Closing the battery box on the back of a walking exoskeleton, this lid must also hold the 1.36 kg pack down when hard steps shake it with 3 g, and carry the main switch. The box's rim measures 270 × 134 mm with 12 mm corners and has M3 threads at (±127, ±59) from its middle; on the pack lies a foam pad of 210 × 69 × 6 mm, centred 17.5 mm below the middle, with its free top 6 mm under the rim. The rocker switch snaps into an opening of 19.2 × 12.9 mm and reaches 17 mm in, so it must clear the pack, which extends to 28 mm above the middle; people brush against the outside, and 20 lids a year are enough.

Ribs inside and a soft outline outside suit powder printing in PA12, and 20 lids don't pay for a mould.

The lid is a tray 14 mm deep with 2.4 mm walls. A 9 mm radius round its outer edge spares clothes and hands.

Four cross ribs stiffen the face. Over the pad they reach 7.8 mm below the rim and squeeze the 6 mm foam by 1.8 mm, or 30%. That takes up the scatter of pack and print. The ribs touch only 4 × 61 × 2.4 = 586 mm² of the pad, so to hold the pack against 40 N of shaking the foam must give 68 kPa under them. The pad must therefore be a firm closed-cell foam that gives about 70 kPa at 30%; a soft one would let the pack lift and knock.

The switch sits at (-80, 46). Its opening begins 11.5 mm above the pack's edge, so its body passes beside the cells, between two ribs.

The M3 heads sink into wells 10 mm deep and bear on 4 mm of plastic. These wells open on the rounded edge, where their rims are thin; I accept that to keep the screws in the corners. Their bosses rise to the inside of the face, 11.6 mm above the rim. Bosses of 10 mm would leave slits of up to 1.6 mm between well and box, and rain could run in to the pack through them. The hollow is cut round the bosses, so they end at the rounded outside; plain cylinders of this height would poke 1.5 mm out of it.

CAD program (FreeCAD, mm):

```python
"""Battery lid."""

import FreeCAD as App
import Part
from FreeCAD import Vector

CLEAR = {2: 2.2, 3: 3.4, 4: 4.5, 5: 5.5, 6: 6.6}
SWITCH_HOLE = (19.2, 12.9)
BATTERY_BOX = (270, 134, 72)
BATTERY_LID = 14
BATTERY_WALL = 2.4
BATTERY_CORNER = 12
LID_SCREWS, PACK, PACK_Y, PACK_SEAT = (127, 59), (243, 80, 38), -12, 8
MAIN_SWITCH_AT = (-80, 46)
PACK_RIBS = (-100, -35, 35, 100)
PACK_PAD = (210, 69, 6)
PAD_SQUEEZE = 0.3


def corners(x, y):
    return [(i * x, j * y) for i in (1, -1) for j in (1, -1)]


def on(z, points):
    return [Vector(x, y, z) for x, y in points]


def hanging_box(x, y, top, length, width, height):
    """A box centred on x and y, with its top face at the given height."""
    return Part.makeBox(length, width, height, Vector(x - length / 2, y - width / 2, top - height))


def rounded_block(length, width, height, corner, edge):
    """A block on z = 0 with rounded corners and a rounded top edge."""
    block = hanging_box(0, 0, height, length, width, height)
    upright = [e for e in block.Edges if abs(e.CenterOfMass.z - height / 2) < 0.01]
    block = block.makeFillet(corner, upright)
    top = [e for e in block.Edges if e.CenterOfMass.z > height - 0.01]
    return block.makeFillet(edge, top)


def drill(part, mouths, d, depth):
    return part.cut([Part.makeCylinder(d / 2, depth, p, Vector(0, 0, -1)) for p in mouths])


width, height, wall = BATTERY_BOX[0], BATTERY_BOX[1], BATTERY_WALL
reach = BATTERY_BOX[2] - BATTERY_LID - PACK_SEAT - PACK[2] - (1 - PAD_SQUEEZE) * PACK_PAD[2]

lid = rounded_block(width, height, BATTERY_LID, BATTERY_CORNER, 9)
room = rounded_block(width - 2 * wall, height - 2 * wall, BATTERY_LID - wall, BATTERY_CORNER - wall, 9 - wall)
# the screws' bosses stay solid up to the face, within the rounded outside
room = room.cut([Part.makeCylinder(5, BATTERY_LID, p) for p in on(0, corners(*LID_SCREWS))])
lid = lid.cut(room)

# ribs that press on the pack's pad
ribs = []
for y, length, depth in (
    (0, height - 2 * wall - 2, 0),
    (PACK_Y + (PACK_PAD[1] - PACK[1]) / 2, PACK_PAD[1] - 8, reach),
):
    for x in PACK_RIBS:
        ribs.append(hanging_box(x, y, BATTERY_LID - wall, 2.4, length, BATTERY_LID - wall + depth))
lid = lid.multiFuse(ribs).removeSplitter()

lid = drill(lid, on(BATTERY_LID, corners(*LID_SCREWS)), 6.4, BATTERY_LID - 4)
lid = drill(lid, on(4, corners(*LID_SCREWS)), CLEAR[3], 4)
lid = lid.cut(hanging_box(*MAIN_SWITCH_AT, BATTERY_LID, *SWITCH_HOLE, wall))

result = lid
Part.show(result)
```
